This is the left side frame of a small indoor tracked robot and also its motor circuit; 2,000 are needed a year. In mm forward of the drive axis and above the floor, it holds M4 axles at (20, 8.5), (80.5, 8.5), (141, 8.5) and one sliding from (168, 38.5) to (173, 38.5), M5 cross rods at (31.5, 13), (95, 20.5) and (141.5, 20.5), and a gear motor by M3 screws at (20.5, 19.75) and (20.5, 37.25), with a 4 mm peg at (11, 28.5) and a 2.4 x 3 mm hook, 1 mm proud, at (32.5, 28.5). A track 3 mm thick runs 0.6 mm outboard of it, round 11 mm wheels on the M4 axles and a 30.6 mm sprocket at (0, 28.5). The motor twists it with 0.147 N m, and it carries a speed sensor at (62.5, 33.9), a nine-pin header, a DIP-8 bridge, a motor socket and a trimmer.

The piece must be frame and circuit at once, so it is a routed FR4 board. It is 1.6 mm thick, a stock size.

The motor's twist puts 147 / 17.5 = 8.4 N on each M3 screw. Over 3 x 1.6 mm of hole that is 1.8 MPa, so no metal insert is needed.

The outline keeps 4 mm round the lower axles, which puts its bottom edge 4.5 mm above the floor and leaves 1.85 mm under each 4.3 mm hole. The nose slopes up to the sliding axle, whose slot has 5 mm between its end centres.

The rear edge stops at 12 mm, so the motor's peg sits in a shallow round notch, 4.5 mm in diameter. An 8 x 6.5 mm window clears the hook. Pins of header, socket and trimmer get 1 mm holes; the thinner legs of bridge and sensor get 0.8 mm.

CAD program (CadQuery, mm):

```python
"""Left board, laid flat: x forward of the drive axis, y up from the floor, z inward from the board's outer face."""

from math import acos, atan2, cos, degrees, radians, sin
import cadquery as cq

BOARD_T = 1.6
SPROCKET_Z = 28.5
WHEEL_REAR, WHEEL_STEP = 20, 60.5
IDLER = (170, 38.5)
IDLER_BACK, IDLER_FORWARD = 2, 3  # along its slot, which takes up 8.6 mm of track in all
IDLER_TRAVEL = IDLER_BACK + IDLER_FORWARD
IDLER_SLOT = (IDLER[0] + (IDLER_FORWARD - IDLER_BACK) / 2, IDLER[1])
RODS = [(31.5, 13), (95, 20.5), (141.5, 20.5)]
BEARING_D = 11
TRACK_T = 3
WHEEL_Z = TRACK_T + BEARING_D / 2
AXLES = [*((WHEEL_REAR + k * WHEEL_STEP, WHEEL_Z) for k in range(3)), IDLER]
DISC_D = 30.6
BOARD_REAR, BOARD_TOP, BOARD_RIM, BOARD_R = 12, 40.8, 4, 1  # the rim stands round the axles
AXLE_HOLE, ROD_HOLE, MOTOR_HOLE, PEG_NOTCH = 4.3, 5.3, 3.2, 4.5  # for M4, M5, M3 and the gearbox's peg
WINDOW_L, WINDOW_H = 8, 6.5
PIN_PITCH = 2.54
PIN_HOLE = 1
LEAD_HOLE = 0.8
HEADER_AT, HEADER_PINS = (119.5, 33.4), 9  # header of 2.54 mm pitch for jumper leads
DRIVER_AT, DRIVER_ROWS = (121, 26.3), 7.62  # DIP-8
SOCKET_AT, SOCKET_PITCH = (100.5, 33.2), 2.5  # JST XH
TRIMMER_AT, TRIMMER_LEGS = (75.7, 31.8), 5
SENSOR_AT, SENSOR_LEGS = (62.5, 33.9), 10
MOUNT_X = 20.5
MOUNT_SPAN = 17.5
PIN_X = 11
HOOK_X = 32.5
MOUNTS = [(MOUNT_X, SPROCKET_Z + way * MOUNT_SPAN / 2) for way in (1, -1)]


def polar(radius, angle):
    return cq.Vector(radius * cos(radians(angle)), radius * sin(radians(angle)))


def heading(v):
    return degrees(atan2(v.y, v.x))


def rows(at, dx, dz, nx, nz):
    """A grid of component leads about its middle."""
    return [(at[0] + (i - (nx - 1) / 2) * dx, at[1] + (j - (nz - 1) / 2) * dz) for j in range(nz) for i in range(nx)]


HEADER_LEADS = rows(HEADER_AT, PIN_PITCH, 0, HEADER_PINS, 1)
DRIVER_LEADS = rows(DRIVER_AT, PIN_PITCH, DRIVER_ROWS, 4, 2)
SOCKET_LEADS = rows(SOCKET_AT, SOCKET_PITCH, 0, 2, 1)
SENSOR_LEADS = rows(SENSOR_AT, SENSOR_LEGS, PIN_PITCH, 2, 2)
TRIMMER_LEADS = [*rows(TRIMMER_AT, TRIMMER_LEGS, TRIMMER_LEGS, 2, 2)[:2], (TRIMMER_AT[0], TRIMMER_AT[1] + TRIMMER_LEGS / 2)]
BOARD_HOLES = {
    AXLE_HOLE: AXLES[:3],
    ROD_HOLE: RODS,
    MOTOR_HOLE: MOUNTS,
    PIN_HOLE: HEADER_LEADS + SOCKET_LEADS + TRIMMER_LEADS,
    LEAD_HOLE: DRIVER_LEADS + SENSOR_LEADS,
}


def idler_slot(width):
    return cq.Workplane().pushPoints([IDLER_SLOT]).slot2D(IDLER_TRAVEL + width, width).extrude(BOARD_T)


def board_blank():
    """The left board with its routed edge, window and idler slot."""
    rear, front, bottom = cq.Vector(AXLES[0]), cq.Vector(AXLES[2]), WHEEL_Z - BOARD_RIM
    nose = polar(BOARD_RIM, heading(cq.Vector(IDLER) - front) - 90)
    # The rear lower corner is cut back along the taut run from the sprocket to the rear wheel
    run = rear - cq.Vector(0, SPROCKET_Z)
    tail = polar(BOARD_RIM, heading(run) - degrees(acos((DISC_D - BEARING_D) / 2 / run.Length)))
    heel = (BOARD_REAR, (rear + tail).y + ((rear + tail).x - BOARD_REAR) * tail.x / tail.y)
    blank = (
        cq.Workplane()
        .moveTo(*heel)
        .lineTo(rear.x + tail.x, rear.y + tail.y)
        .tangentArcPoint((rear.x, bottom), relative=False)
        .lineTo(front.x, bottom)
        .tangentArcPoint((front.x + nose.x, front.y + nose.y), relative=False)
        .lineTo(IDLER[0] + nose.x, IDLER[1] + nose.y)
        .lineTo(*IDLER)
        .lineTo(IDLER[0], BOARD_TOP)
        .lineTo(BOARD_REAR, BOARD_TOP)
        .close()
        .extrude(BOARD_T)
        .union(idler_slot(2 * BOARD_RIM))
    )
    blank = blank.edges("|Z").edges("<X").fillet(BOARD_R)
    slot_rear = IDLER_SLOT[0] - IDLER_TRAVEL / 2 - BOARD_RIM
    blank = (
        blank.edges("|Z")
        .edges(cq.selectors.NearestToPointSelector((slot_rear, BOARD_TOP, BOARD_T / 2)))
        .fillet(BOARD_R)
    )
    # takes the gearbox's peg
    notch = cq.Workplane().moveTo(PIN_X, SPROCKET_Z).circle(PEG_NOTCH / 2).extrude(BOARD_T)
    # clears the hook of the motor strap
    window = (
        cq.Workplane()
        .moveTo(HOOK_X, SPROCKET_Z)
        .rect(WINDOW_L, WINDOW_H)
        .extrude(BOARD_T)
        .edges("|Z")
        .fillet(BOARD_R)
    )
    return blank.cut(notch).cut(window).cut(idler_slot(AXLE_HOLE))


board = board_blank()
for d, places in BOARD_HOLES.items():
    board = board.cut(cq.Workplane().pushPoints(places).circle(d / 2).extrude(BOARD_T))

result = board
```
